Four of the eight springs in an RJ45 socket start from an upper row; this is that spring. Measure in mm back from the socket's face and up from the cable's axis. It must press on a plug blade about 8 back, whose edge lies 0 to 0.2 up, with at least 1 N on an average plug and no lasting bend at 2 N. Plug blades stand 1.02 apart, with other springs on the blades between.

The root sits 2.2 up in a plastic carrier reaching from 17.4 to 19 back. Its slot is 1.7 wide, narrowing to 1.1 at 18. Springs in this row stand 2.04 apart. The tail is soldered in a 0.8 hole through a board from 19 to 20.6. The free tip runs in a 0.6 wide guide slot, 1.9 to 2.8 back. Allow for 1.5 A, 750 matings and 4,000,000 pieces a year.

Phosphor bronze suits a part that must carry current and stay springy. At four million a year it is stamped and formed in a progressive die, then nickel plated and flashed with gold, which is thick only where the plug wipes.

The width follows the room. At the plug the spring is 0.45 mm wide, leaving 0.57 to its neighbour. Towards the root it widens to 1.6, which the 2.04 mm spacing allows. At 2 N the root sees 2 x 9.4 / (1.6 x 0.4² / 6) = 440 MPa, below the strip's limit of about 550. I estimate 1.5 N on an average plug, to be tested.

From the root the strip runs straight forward, bends down at a knee 12 mm back, and turns up again at the crown, so the plug slides under a 16 degree slope. The inside bend radius is 1.6 mm, four times the thickness, to avoid cracks.

Barbs 1.18 mm across hold the tang in its slot, and a pointed tail finds the board's hole.

CAD program (OpenSCAD, mm):

```openscad
// Odd contact. A leaf spring, drawn free; the plug's blade lifts its crown by 0.6 to 0.8.

$fn = 96;

SLIP = 0.1;
TOUCH = 0.05;
GRIP = 0.04;  // how far a barb presses in
ROOM_TOP = 5.2;
BOARD_Y = 19;
BOARD_T = 1.6;
BOARD_BACK = BOARD_Y + BOARD_T;
CONTACT_W = 0.45;
CONTACT_T = 0.4;
CONTACT_R = 1.6;
CONTACT_TIP = 2.2;
LEAD_ANGLE = 16;
ODD_ROW = 0;
ROW_Z = [2.2, -0.1];
KNEE_Y = [12, 9.7];
CROWN = [[8.4, -0.55], [7.9, -0.4]];
ROOT_W = 1.6;
TAPER_FRONT = 10.2;
TAPER_BACK = 16.4;
TANG_Y = 18;
TANG_W = 1.1;
TAIL_W = 0.5;
TAIL_END = BOARD_BACK + 0.6;
POINT_W = 0.3;
POINT_L = 0.3;

function reverse(list) = [for (i = [len(list) - 1 : -1 : 0]) list[i]];

// A closed polygon in plan, from its right edge.
module both_edges(edge) {
    polygon(concat(edge, [for (p = reverse(edge)) [-p.x, p.y]]));
}

// Tail's end, knee, crown and tip, in y and z.
function contact_path(row) =
    let (y = CROWN[row][0], z = CROWN[row][1])
    [
        [TAIL_END, ROW_Z[row]],
        [KNEE_Y[row], ROW_Z[row]],
        [y, z],
        [CONTACT_TIP, z + (y - CONTACT_TIP) * tan(LEAD_ANGLE)]
    ];

// The path moved sideways by distance, with sharp corners; positive is the underside.
function contact_side(path, distance) =
    let (
        last = len(path) - 1,
        normals = [for (i = [0 : last - 1])
            let (d = path[i + 1] - path[i]) [-d.y, d.x] / norm(d)]
    )
    [for (i = [0 : last])
        let (m = normals[max(i - 1, 0)], n = normals[min(i, last - 1)])
        path[i] + (m + n) * (distance / (1 + m * n))];

// The arc of radius r that rounds corner i of a path.
function bend(path, i, r) =
    let (
        u = (path[i - 1] - path[i]) / norm(path[i - 1] - path[i]),
        v = (path[i + 1] - path[i]) / norm(path[i + 1] - path[i]),
        inward = (u + v) / norm(u + v),
        half = acos(u * v) / 2,
        centre = path[i] + inward * r / sin(half),
        middle = atan2(-inward.y, -inward.x),
        reach = -sign(cross(u, v)) * (90 - half),
        steps = ceil($fn * (180 - 2 * half) / 360)
    )
    [for (k = [0 : steps])
        let (a = middle + reach * (2 * k / steps - 1))
        centre + r * [cos(a), sin(a)]];

// One side of the strip, with its knee and crown rounded.
function bent_side(side, knee_r, crown_r) =
    concat([side[0]], bend(side, 1, knee_r), bend(side, 2, crown_r), [side[3]]);

// A contact's right edge in plan: pointed tail, barbed tang, shoulder, tapered root, and the beam that ends at y = tip.
function contact_edge(tip) =
    let (tang = TANG_W / 2, barb = TANG_Y + POINT_L)
    [
        [POINT_W / 2, TAIL_END],
        [TAIL_W / 2, TAIL_END - POINT_L],
        [TAIL_W / 2, BOARD_Y - SLIP],
        [tang - SLIP, BOARD_Y - SLIP],
        [tang + GRIP, barb],
        [tang - TOUCH, barb],
        [tang - TOUCH, TANG_Y],
        [ROOT_W / 2, TANG_Y],
        [ROOT_W / 2, TAPER_BACK],
        [CONTACT_W / 2, TAPER_FRONT],
        [CONTACT_W / 2, tip + POINT_L],
        [POINT_W / 2, tip]
    ];

row = ODD_ROW;

top = contact_side(contact_path(row), -CONTACT_T / 2);
bottom = contact_side(contact_path(row), CONTACT_T / 2);

// The bent strip: the knee bends over the top, the crown under the bottom
module strip() {
    rotate([90, 0, 90])
        linear_extrude(height = 2 * ROOT_W, center = true)
            polygon(concat(
                bent_side(top, CONTACT_R + CONTACT_T, CONTACT_R),
                reverse(bent_side(bottom, CONTACT_R, CONTACT_R + CONTACT_T))
            ));
}

module plan() {
    linear_extrude(height = 2 * ROOM_TOP, center = true)
        both_edges(contact_edge(CONTACT_TIP - SLIP));
}

intersection() {
    strip();
    plan();
}
```
